This panel closes the lower front of a patrol robot's body against spray and stones; 100 are needed a year. Take heights from the ground, and distances forward from the robot's middle. A light bar, 312 by 18 mm, needs an upright seat 479.5 mm forward and 378 mm up, with six M3 screws at 0 and 150 mm either side of centre, 12 mm above and below its middle. Two bumper arms bolt through the panel into a steel hanger behind it, with four M6 screws 290 mm up, at 79 and 105 mm each side; the hanger's face leans at 45 degrees. Two M4 screws fix it at 80 mm each side, 346 mm up. Two sonars with 22 mm barrels and swivel heads look level forward from 82 mm each side, 216 mm up. Chassis walls behind reach 440 mm forward at 304 mm high, 378 at 242 and 348 at 175. A lead for the lamp and one for the bumper pass through.

The panel carries lamps and sonars but no bumper load: the arms clamp it against the steel hanger, which takes the push. So 1.5 mm 5052 is enough, laser-cut, folded and welded to the rest of the tub before powder coating.

One sheet with three bends makes four flat faces. The top one is upright for the light bar. The next leans back to the M4 screws. The third slopes at 45 degrees to lie flat on the hanger, and the steep lowest one, 24 degrees off upright, lets the sonars look ahead once their heads are swivelled level. The slopes also keep the sheet about 7 mm clear of the chassis walls.

The bumper holes are 7 mm for M6 and the two fixing holes 5 mm for M4, so that a welded tub still lines up with the chassis. The lamp's six holes are 4.2 mm for pressed-in M3 nuts, because the thin sheet can't hold a thread. The sonars get 22.3 mm holes, and the two leads 8 mm ones.

The part in build123d (millimetres):

```python
"""Tub nose. The origin is on the ground under the robot's middle; forward is -y, up is +z and the robot's left is +x."""

from math import radians, tan
from build123d import *

X, Y, Z = Vector(1, 0, 0), Vector(0, 1, 0), Vector(0, 0, 1)
ON_FLOOR = (Align.CENTER, Align.CENTER, Align.MIN)


def through(a, b, c):
    """The plane through three corners."""
    return Plane(origin=a, z_dir=(b - a).cross(c - a))


def on(plane, x=None, y=None, z=None):
    """The point of a plane that has the two coordinates given."""
    free = X if x is None else Y if y is None else Z
    p = Vector(x or 0, y or 0, z or 0)
    return p + free * ((plane.origin - p).dot(plane.z_dir) / free.dot(plane.z_dir))


def crease(first, second, x=None, z=None):
    """The point at this x or z on the line where two planes meet."""
    a, b = (on(first, x=x, y=y) if z is None else on(first, y=y, z=z) for y in (0, 100))
    return a + (b - a) * ((second.origin - a).dot(second.z_dir) / (b - a).dot(second.z_dir))


def toward(a, b, distance):
    return a + (b - a).normalized() * distance


def flip(p):
    """The same point on the robot's right."""
    return Vector(-p.X, p.Y, p.Z)


def across(*corners):
    """A facet that spans the centre line, from its corners on the left."""
    return [*corners, *(flip(p) for p in corners[::-1])]


def normal(facet):
    return sum((a.cross(b) for a, b in sides(facet)), Vector()).normalized()


def sides(facet):
    return list(zip(facet, facet[1:] + facet[:1]))


def frame(at, z, x=None):
    """A place whose z axis points along z."""
    z = Vector(z).normalized()
    x = Vector(x) if x is not None else X if abs(z.X) < 0.9 else Y
    return Plane(origin=at, x_dir=x - z * x.dot(z), z_dir=z).location


def mirrored(place):
    plane = Plane(place)
    return frame(flip(plane.origin), flip(plane.z_dir), flip(plane.x_dir))


def both(places):
    return [*places, *map(mirrored, places)]


CLINCH = {3: (4.2, 6.3, 1.5), 4: (5.4, 7.9, 2), 5: (6.4, 8.7, 2), 6: (8.7, 11, 4)}  # shank, body, height
TUB_T = 1.5
SEAM = 0.1
RIDGE, SHOULDER, WAIST = Vector(165, 70, 728), Vector(266, 37, 699), Vector(298.5, -83, 449)
HAUNCH = Vector(241, 426, 642)
CHEEK = Vector(230, -467, 476)
TAIL_Y = 475
REAR_SIDE, FRONT_SIDE = through(SHOULDER, WAIST, HAUNCH), through(SHOULDER, WAIST, CHEEK)
HIP = on(REAR_SIDE, y=449, z=531)
JAW = on(FRONT_SIDE, y=-335, z=413)
REAR_SLOPE = through(HAUNCH, SHOULDER, RIDGE)
TAIL_TOP = on(REAR_SLOPE, x=194, y=TAIL_Y)
TAIL_LOW = on(through(HAUNCH, HIP, TAIL_TOP), y=TAIL_Y, z=533)
CORE = Vector(0, 0, 520)  # a point inside the body
PLATE_Z = 372
ARCH_REAR, ARCH_FRONT = Vector(272, 177, PLATE_Z), Vector(280, -176, PLATE_Z)
TUB_REAR, TUB_FRONT, SKIRT = through(HIP, WAIST, ARCH_REAR), through(WAIST, JAW, ARCH_FRONT), through(WAIST, ARCH_REAR, ARCH_FRONT)
TUB_DROP = 2  # the tub's rim, under the shell's lower crease
RIM_REAR = toward(HIP, on(TUB_REAR, y=413, z=PLATE_Z), 1)
RIM_AFT, RIM_FORE = crease(SKIRT, TUB_REAR, z=WAIST.Z + 1 - 2 * TUB_DROP), crease(SKIRT, TUB_FRONT, z=WAIST.Z - 2 * TUB_DROP)
RIM_FRONT = on(TUB_FRONT, y=-368, z=407)
HEEL, TOE = on(TUB_REAR, y=413, z=PLATE_Z), on(TUB_FRONT, y=-368, z=PLATE_Z)
HEM_REAR, HEM_FRONT = on(SKIRT, y=94, z=236), on(SKIRT, y=-100, z=236)
LAMP_TOP, LAMP_LOW = Vector(167, -478, 397), Vector(167, -478, 359)
TOE_TOP = on(through(RIM_FRONT, TOE, LAMP_TOP), y=LAMP_TOP.Y, z=LAMP_LOW.Z)
SKID_TOP, SKID_KNEE, SKID_FOOT = Vector(143, -463, 317), Vector(120, -385, 239), Vector(120, -360, 183)
STERN_TOP = toward(TAIL_LOW, Vector(TAIL_LOW.X, 439, PLATE_Z), 1)
STERN_KNEE = on(through(RIM_REAR, HEEL, STERN_TOP), y=439, z=PLATE_Z)
STERN_FOOT = Vector(112, 352, 238)
STOP_HOLE = 22.3
BAR_Z = 378
BAR_EARS, NOSE_SCREW = [(x, y) for x in (-150, 0, 150) for y in (-12, 12)], (80, 346)
ARM_X = 92
ARM_BOLT = 13


def peg(places, d, start, end, mode=Mode.ADD):
    """A cylinder from start to end along the z axis of each place."""
    with Locations(*[(p if isinstance(p, Location) else Pos(*p)) * Pos(0, 0, min(start, end)) for p in places]):
        Cylinder(d / 2, abs(end - start), align=ON_FLOOR, mode=mode)


def bore(places, d, start=-6, end=6):
    peg(places, d, start, end, Mode.SUBTRACT)


def shared(a, b, facet):
    """The side of a facet that runs along the edge a-b."""
    edge = (b - a).normalized()
    for c, d in sides(facet):
        low, high = sorted(((c - a).dot(edge), (d - a).dot(edge)))
        if max((p - a).cross(edge).length for p in (c, d)) < 0.01 and min(high, (b - a).length) - max(low, 0) > 1:
            return c, d


def folded(facets, t, out, welded=()):
    """A sheet of thickness t, bent at an inner radius of t wherever two facets share an edge.
    The facets are one skin of it, and the first one's bare side faces out. Edges that meet a
    facet in welded stand back for a corner weld."""
    facets = [list(facets[0]) if normal(facets[0]).dot(out) > 0 else facets[0][::-1], *map(list, facets[1:])]
    for k in range(1, len(facets)):
        a, b, c, d = next((a, b, *s) for f in facets[:k] for a, b in sides(f) if (s := shared(a, b, facets[k])))
        if (b - a).dot(d - c) > 0:
            facets[k].reverse()
    solids, folds = [], {}
    for k, facet in enumerate(facets):
        n, lines, bends = normal(facet), [], []
        for a, b in sides(facet):
            outward, back = (b - a).normalized().cross(n), 0
            for j, other in enumerate([*facets, *welded]):
                if j != k and (side := shared(a, b, other)):
                    onward = normal(other).cross(side[1] - side[0]).normalized()
                    angle, convex = outward.get_angle(onward), onward.dot(n) < 0
                    if j < len(facets):
                        back = t * (1 + convex) * tan(radians(angle / 2))
                        bends.append((len(lines), j, angle, convex))
                    else:
                        back = back or t * convex * tan(radians(angle / 2)) + SEAM / 2
            lines.append((a - outward * back, (b - a).normalized(), outward))
        rim = [p + e * ((q - p).dot(o) / e.dot(o)) for (p, e, _), (q, _, o) in zip(lines[-1:] + lines, lines)]
        for i, j, angle, convex in bends:
            folds.setdefault(frozenset((k, j)), []).append((*sides(rim)[i], n, angle, convex))
        solids.append(Solid.extrude(Face(Wire.make_polygon(rim)), -n * t))
    for (a, b, n, angle, convex), (c, d, *_) in folds.values():
        edge = (b - a).normalized()
        start, end = max(0, (d - a).dot(edge)), min((b - a).length, (c - a).dot(edge))
        a, b = a + edge * start, a + edge * end
        axis = Axis(a - n * 2 * t, edge) if convex else Axis(a + n * t, -edge)
        solids.append(Solid.revolve(Face(Wire.make_polygon([a, b, b - n * t, a - n * t])), angle, axis))
    return solids[0].fuse(*solids[1:], tol=1e-5).clean() if len(solids) > 1 else solids[0]


TUB_SIDE = [[RIM_AFT, RIM_FORE, ARCH_FRONT, HEM_FRONT, HEM_REAR, ARCH_REAR], [RIM_REAR, RIM_AFT, ARCH_REAR, HEEL],
            [RIM_FORE, RIM_FRONT, TOE, ARCH_FRONT],
            [RIM_FRONT, LAMP_TOP, TOE_TOP, TOE], [RIM_REAR, HEEL, STERN_KNEE, STERN_TOP]]
TUB_NOSE = [across(SKID_TOP, SKID_KNEE), across(TOE_TOP, SKID_TOP), across(LAMP_TOP, TOE_TOP), across(SKID_KNEE, SKID_FOOT)]
TUB_TAIL = [across(STERN_TOP, STERN_KNEE), across(STERN_KNEE, STERN_FOOT)]
GUSSET_ROOT = toward(TOE, TOE_TOP, 14)
NOSE_GUSSET = [[GUSSET_ROOT, TOE_TOP, SKID_TOP], [GUSSET_ROOT, SKID_TOP, toward(SKID_TOP, SKID_KNEE, 60)]]
TAIL_GUSSET = [[HEEL, STERN_KNEE, toward(STERN_KNEE, STERN_FOOT, 135)]]
TUB = [*TUB_SIDE, *NOSE_GUSSET, *TAIL_GUSSET, *TUB_NOSE, *TUB_TAIL, *([flip(p) for p in f] for f in TUB_SIDE + NOSE_GUSSET + TAIL_GUSSET)]
SKID = through(*TUB_NOSE[0][:3])


def on_panel(plane, x, z):
    """A place on the tub's inner skin, with z outward."""
    at = on(plane, x=x, z=z)
    return frame(at, plane.z_dir * (1 if plane.z_dir.dot(at - CORE) > 0 else -1))


FRONT_BOLT_Z = 290
FRONT_BOLTS = [on_panel(SKID, s * ARM_X + b, FRONT_BOLT_Z) for s in (1, -1) for b in (-ARM_BOLT, ARM_BOLT)]
BAR_SCREWS, BAR_WIRE = [frame((x, LAMP_TOP.Y, BAR_Z + z), -Y) for x, z in BAR_EARS], frame((90, LAMP_TOP.Y, BAR_Z + 4), -Y)
BIB = through(*TUB_NOSE[1][:3])
NOSE_SCREWS = both([on_panel(BIB, *NOSE_SCREW)])
FRONT_GROMMET = on_panel(SKID, 0, 296)
FRONT_SONARS = both([on_panel(through(*TUB_NOSE[3][:3]), 82, 216)])

with BuildPart() as p:
    add(folded(TUB_NOSE, TUB_T, Y, [f for f in TUB if f not in TUB_NOSE]))
    bore(FRONT_BOLTS, 7)
    bore(BAR_SCREWS, CLINCH[3][0])
    bore(NOSE_SCREWS, 5)
    bore([BAR_WIRE, FRONT_GROMMET], 8)
    bore(FRONT_SONARS, STOP_HOLE)

result = p.part
```
